- Anchors a cable bundle inside a robot's elbow, between two moving joints, so that neither pulls on the other's slack.
- Datum: the roll axis where it crosses the housing's rear face.
- Two M4 threads in that face, on the centre line, 38 and 47 mm above the axis. An earth screw stands 14 to one side at 47 and must stay free.
- The bundle is 13 mm thick and runs fore and aft, centred 32 to that same side and about 35 above. It must be gripped 16 mm ahead of the face.
- The bundle flexes with every move; its braid must not chafe.
- 1,200 a year, greasy but dry.

The threads are on an upright face and the bundle lies level beside them, so the natural piece is an angle: one strip of 2 mm DC01, laser-cut and bent once.

The upright foot is 16 mm wide, which keeps it off the earth screw. The level tongue runs forward 22 mm past the bend, with its top 28 mm above the axis, so a 13 mm bundle lies at the right height. It reaches 40 mm to the side.

A slot of 9 × 3 mm lets a cable tie through. From the slot to the tongue's outer edge are 16 mm, centred on the bundle, so the tie pulls it down without letting it wander. The corners are rounded and the edges are broken before zinc plating, because the bundle works over the tongue's two edges, 8 mm either side of the tie, all its life. On bare steel that would slow the chafing of the braid but not stop it, so a strip of nitrile rubber, 1 mm thick and 30 mm wide, goes once round the bundle under the tie, with its joint on top. It reaches 7 mm past both edges, and grease does not harm it. The bundle, then 15 mm thick, still fits the 16 mm, and its centre lies 35.5 mm above the axis.

The part in CadQuery (millimetres):

```python
"""Harness shelf.

The origin is the roll axis at the housing's rear face; x points to the bundle's side, y up and z rearward, out of the face.
"""

import cadquery as cq

CLEAR = {2.5: 2.9, 3: 3.4, 4: 4.5, 5: 5.5, 6: 6.6}
PANEL = 2  # sheet is bent at a radius of its thickness
SHELF_TAPS = [(0, 38), (0, 47)]
SHELF_FOOT, SHELF_BEND, SHELF_HALF, SHELF_LENGTH, SHELF_TIE = (8, 52), 30, 40, 22, (32, 13.2, 14)  # SHELF_TIE is the tied bundle: how far to the side, how thick without its 1 mm rubber wrap, how far past the bend (the bend itself adds 2 mm from the face)

(half, top), (tie_x, _, tie_y) = SHELF_FOOT, SHELF_TIE
line = SHELF_BEND
end = -PANEL - SHELF_LENGTH

# the bent strip, as wide as the foot
sheet = (
    cq.Workplane("YZ")
    .moveTo(top, 0)
    .lineTo(top, PANEL)
    .lineTo(line, PANEL)
    .tangentArcPoint((-2 * PANEL, -2 * PANEL))
    .lineTo(line - 2 * PANEL, end)
    .lineTo(line - PANEL, end)
    .lineTo(line - PANEL, -PANEL)
    .tangentArcPoint((PANEL, PANEL))
    .close()
    .extrude(half, both=True)
)

# the tongue's reach to the bundle's side
shelf = cq.Workplane("XZ", origin=(0, line - PANEL, -PANEL))
sheet = sheet.union(
    shelf.moveTo(half, -SHELF_LENGTH)
    .rect(SHELF_HALF - half, SHELF_LENGTH - 6, centered=False)
    .extrude(PANEL)
)

# rounded corners of the foot and the tongue
sheet = sheet.edges("|Z and >Y").fillet(3)
sheet = sheet.edges("|Y").filter(lambda e: e.Center().z < -PANEL).fillet(3)

# screw holes and the tie's slot
holes = cq.Workplane("XY").pushPoints(SHELF_TAPS).circle(CLEAR[4] / 2).extrude(PANEL)
slot = (
    shelf.center(2 * tie_x - SHELF_HALF - 1.5, -tie_y)
    .slot2D(9, 3, 90)
    .extrude(PANEL)
)

result = sheet.cut(holes).cut(slot)
```
